Needed 1,500 times a year and weighing under 100 g, this half of a friction nut passes the force of two springs to three ball bearings that roll on a 13 mm shaft. From the shaft's axis at mid-length, Z pointing to the springs, the springs stand at (0, ±12.5), 10 mm across and 18 mm long under 308 N, their M5 bolt heads bearing at Z 29; the 13 × 5 mm bearings are centred 12.97 mm from the axis, skewed 17.7° right-handed, two at X −27, 60° either side of Z, and one at X 27 on Z, on M4 screws entering 6 mm behind 1 mm spacers. Two 4 mm dowels at (10, 12.5) and (−10, −12.5) bring up to 118 N of reversing thrust and reach in 5 mm from an opposing half, which must never be touched and fills everything below Z −4.5 for X under 0.5 and below Z 3.5 elsewhere.

The stepped face lies at Z −3.5 and 4.5, which keeps 1 mm from the opposing half.

A gravity die casting in A356, heat treated to T6, meets the mass limit. It has 1° of draft and 1.5 mm edges, and the spring face at Z 20.5 stays as cast.

An 18 mm spring under a head at Z 29 puts its floor at Z 11. The pockets are therefore 9.5 mm deep, and 10.5 mm wide for the 10 mm coils, with at least 6.5 mm of metal below. The bolts pass through 5.5 mm holes and take no side load.

That load goes to the dowels, in holes reamed to 4.04 mm so that they slide. The holes are 7 mm deep for 5 mm of dowel, so the block can settle on its bearings. Each bearing has a slanted 14.5 mm pocket and an M4 thread 7.4 mm deep.

CAD program (FreeCAD, mm):

```python
"""Spring block."""

import math

import FreeCAD as App
import Part
from FreeCAD import Vector

SHAFT_D = 13
LEAD = 13
SKEW = math.degrees(math.atan(LEAD / (math.pi * SHAFT_D)))
LENGTH = 50
WIDTH = 40
HEIGHT = 40.5  # of both blocks on the shaft
MOUNT_Z = 20  # from the shaft's axis to the opposing half's outer face
SPRING_FACE_Z = HEIGHT - MOUNT_Z  # as cast
STEP = 8
GAP = 1  # the blocks never touch
THICK_Z = (GAP - STEP) / 2
THIN_Z = (GAP + STEP) / 2
STEP_X = -GAP / 2
EDGE_R = 1.5
EDGE_BREAK = 0.3
DRAFT = 1
GROOVE_R = 7.5
FIELD_L, FIELD_W, FIELD_R = 20, 11, 1  # sunk field for the maker's mark
EJECTOR_D = 6
MARK_DEPTH = 0.2
MOUTH = 0.15  # lead-in of a tapped hole, beyond its major diameter
LEAD_IN = 0.3  # of a plain hole
DRILL_POINT = 118
BEARING_D = 13
BEARING_W = 5
ROLLER_GIVE = 0.03  # play, undersize and flexing that the preload takes up; the rings are drawn so far into the shaft
ROLLER_R = (SHAFT_D + BEARING_D) / 2 - ROLLER_GIVE
ROLLER_PITCH = 120
ROLLER_X = 27
POCKET_D = 14.5  # the single roller's nicks the edge of the outer face
POCKET_PLAY = 0.4  # behind the outer ring
SPACER_T = 1
SPACER_SEAT_D = 8.4
ROLLER_M, ROLLER_P = 4, 0.7
ROLLER_ENTRY = 1.5 * ROLLER_M
ROLLER_TAP_LEAD, CHIP_ROOM = 2, 1.5  # pitches: the lead of a bottoming tap (form E), and drilled under its tip
BOLT_PITCH = 25
BOLT_HOLE_D = 5.5  # ISO 273, medium: the bolts take no side load
BOLT_RELIEF_D = 6  # where the bolt passes the step
SPRING_POCKET_D = 10.5
SPRING_POCKET_DEPTH = 9.5
DOWEL_GUIDE_D, DOWEL_GUIDE_DEPTH = 4.04, 7  # reamed: 0.03 to 0.05 of play
DOWEL_DRILL_D, DOWEL_DRILL_PAST = 3.8, 1
FIXING_X, FIXING_Y = 20, 25  # between the two dowels, and between the ejector marks above them
ROLLER_TAP_DEPTH = ROLLER_ENTRY + ROLLER_TAP_LEAD * ROLLER_P
ROLLER_DRILL_DEPTH = ROLLER_TAP_DEPTH + CHIP_ROOM * ROLLER_P
SPRING_FLOOR_Z = SPRING_FACE_Z - SPRING_POCKET_DEPTH
BOLT_SPOTS = [(0, side * BOLT_PITCH / 2) for side in (-1, 1)]
FIXING_SPOTS = [(side * FIXING_X / 2, side * FIXING_Y / 2) for side in (-1, 1)]
DOWEL_SPOTS = [(x, -y) for x, y in FIXING_SPOTS]  # in the opposing half, whose x axis points the other way
GUIDE_SPOTS = [(-x, y) for x, y in DOWEL_SPOTS]
X_AXIS, Y_AXIS, Z_AXIS = Vector(1, 0, 0), Vector(0, 1, 0), Vector(0, 0, 1)


def roller_seat(end, around):
    """The seat of a roller's spacer at that end of a block, so many degrees round the shaft.

    The roller is skewed about the radial line through the middle of its ring, and so runs on that middle;
    z points out along its screw.
    """
    turn = App.Placement(Vector(), App.Rotation(X_AXIS, around))
    skewed = App.Rotation(Z_AXIS, SKEW) * App.Rotation(Y_AXIS, end * 90)
    middle = turn * App.Placement(Vector(end * ROLLER_X, 0, ROLLER_R), skewed)
    return middle * App.Placement(Vector(0, 0, -BEARING_W / 2 - SPACER_T), App.Rotation())


SEATS = [roller_seat(-1, ROLLER_PITCH / 2), roller_seat(-1, -ROLLER_PITCH / 2), roller_seat(1, 0)]


def level(z, spots):
    return [Vector(x, y, z) for x, y in spots]


def stepped_z(x):
    """The level of the stepped face there."""
    return THICK_Z if x < STEP_X else THIN_Z


def on_stepped_face(spots):
    """Places on the stepped face, z pointing out of it."""
    return [App.Placement(Vector(x, y, stepped_z(x)), App.Rotation(X_AXIS, 180)) for x, y in spots]


def placed(shape, places):
    """A copy of the shape at each place."""
    return [shape.transformed(place.toMatrix()) for place in places]


def turned(points):
    """The solid that a profile of (radius, z) points makes round the z axis."""
    corners = [Vector(r, 0, z) for r, z in points]
    profile = Part.Face(Part.makePolygon(corners + corners[:1]))
    return profile.revolve(Vector(), Z_AXIS, 360)


def point_length(d):
    """Of a drill."""
    return d / 2 / math.tan(math.radians(DRILL_POINT / 2))


def drilling(d, depth):
    """What a drill takes out below z = 0: so deep at full diameter, and its point."""
    return turned([(0, 0), (0, -depth - point_length(d)), (d / 2, -depth), (d / 2, 0)])


def countersunk(d, lead_in, depth):
    """A flat-bottomed hole below z = 0, with a 90 degree lead-in."""
    r = d / 2
    return turned([(0, 0), (0, -depth), (r, -depth), (r, -lead_in), (r + lead_in, 0)])


def drafted_size(z):
    """Length and width of a block at that level."""
    less = 2 * (z - THICK_Z) * math.tan(math.radians(DRAFT))
    return LENGTH - less, WIDTH - less


def envelope(low, top):
    """A casting's outside between two levels."""
    low_l, low_w = drafted_size(low)
    top_l, top_w = drafted_size(top)
    # a wedge narrows along y: stand it up
    outside = Part.makeWedge(
        -low_l / 2, low, -low_w / 2, -top_w / 2, -top_l / 2,
        low_l / 2, top, low_w / 2, top_w / 2, top_l / 2,
    ).rotated(Vector(), X_AXIS, 90)
    return outside.makeFillet(EDGE_R, [e for e in outside.Edges if e.CenterOfMass.z > low + 0.01])


def groove():
    """The room round the shaft, open to the stepped face between straight flanks."""
    low_left = Vector(-LENGTH, -GROOVE_R, -STEP)
    left = Vector(-LENGTH, -GROOVE_R, 0)
    top = Vector(-LENGTH, 0, GROOVE_R)
    right = Vector(-LENGTH, GROOVE_R, 0)
    low_right = Vector(-LENGTH, GROOVE_R, -STEP)
    profile = Part.Wire([
        Part.LineSegment(low_left, left).toShape(),
        Part.Arc(left, top, right).toShape(),
        Part.LineSegment(right, low_right).toShape(),
        Part.LineSegment(low_right, low_left).toShape(),
    ])
    return Part.Face(profile).extrude(Vector(2 * LENGTH, 0, 0))


def face_marks():
    """What the die sinks into the spring face: the field between the springs, and two ejector marks."""
    floor_z = SPRING_FACE_Z - MARK_DEPTH
    field = Part.makeBox(FIELD_L, FIELD_W, MARK_DEPTH, Vector(-FIELD_L / 2, -FIELD_W / 2, floor_z))
    field = field.makeFillet(FIELD_R, [e for e in field.Edges if e.BoundBox.ZLength > MARK_DEPTH / 2])
    return [field] + [Part.makeCylinder(EJECTOR_D / 2, MARK_DEPTH, spot) for spot in level(floor_z, FIXING_SPOTS)]


def seated_block(outside, dowel_spots, reamed_d, reamed_depth):
    """What all blocks have: the groove, the stepped face, two holes for the dowels and three roller seats."""
    dowel_drilling = drilling(DOWEL_DRILL_D, reamed_depth + DOWEL_DRILL_PAST)
    roller_drilling = drilling(ROLLER_M - ROLLER_P, ROLLER_DRILL_DEPTH)
    block = outside.cut(Part.makeBox(LENGTH, 2 * WIDTH, 2 * STEP, Vector(STEP_X, -WIDTH, THIN_Z - 2 * STEP)))
    for z in (THICK_Z, THIN_Z):
        # the outer edges of the stepped face, not those of the step
        rim = [
            e for e in block.Edges
            if abs(e.CenterOfMass.z - z) < 0.001 and abs(e.CenterOfMass.x - STEP_X) > 0.01
        ]
        block = block.makeChamfer(EDGE_BREAK, rim)
    block = block.cut(groove())
    block = block.cut([
        Part.makeCylinder(BOLT_RELIEF_D / 2, STEP, spot) for spot in level(THIN_Z - STEP, BOLT_SPOTS)
    ])
    dowel_places = on_stepped_face(dowel_spots)
    block = block.cut(placed(countersunk(reamed_d, LEAD_IN, reamed_depth), dowel_places))
    block = block.cut(placed(dowel_drilling, dowel_places))
    # slanted pockets for the bearings, each with a seat for the spacer and a thread for the screw
    pocket = Part.makeCylinder(POCKET_D / 2, BEARING_W, Vector(0, 0, SPACER_T - POCKET_PLAY))
    block = block.cut(placed(pocket, SEATS))
    block = block.cut(placed(Part.makeCylinder(SPACER_SEAT_D / 2, SPACER_T), SEATS))
    block = block.cut(placed(countersunk(ROLLER_M, MOUTH, ROLLER_TAP_DEPTH), SEATS))
    block = block.cut(placed(roller_drilling, SEATS))
    return block.removeSplitter()


def make_spring_block():
    block = seated_block(envelope(THICK_Z, SPRING_FACE_Z), GUIDE_SPOTS, DOWEL_GUIDE_D, DOWEL_GUIDE_DEPTH)
    block = block.cut(face_marks())
    # spring pockets, and the bolts' holes under them
    spring_pocket = countersunk(SPRING_POCKET_D, LEAD_IN, SPRING_POCKET_DEPTH)
    block = block.cut([spring_pocket.translated(spot) for spot in level(SPRING_FACE_Z, BOLT_SPOTS)])
    bolt_hole = countersunk(BOLT_HOLE_D, LEAD_IN, SPRING_FLOOR_Z)
    block = block.cut([bolt_hole.translated(spot) for spot in level(SPRING_FLOOR_Z, BOLT_SPOTS)])
    return block.removeSplitter()


result = make_spring_block()
Part.show(result)
```
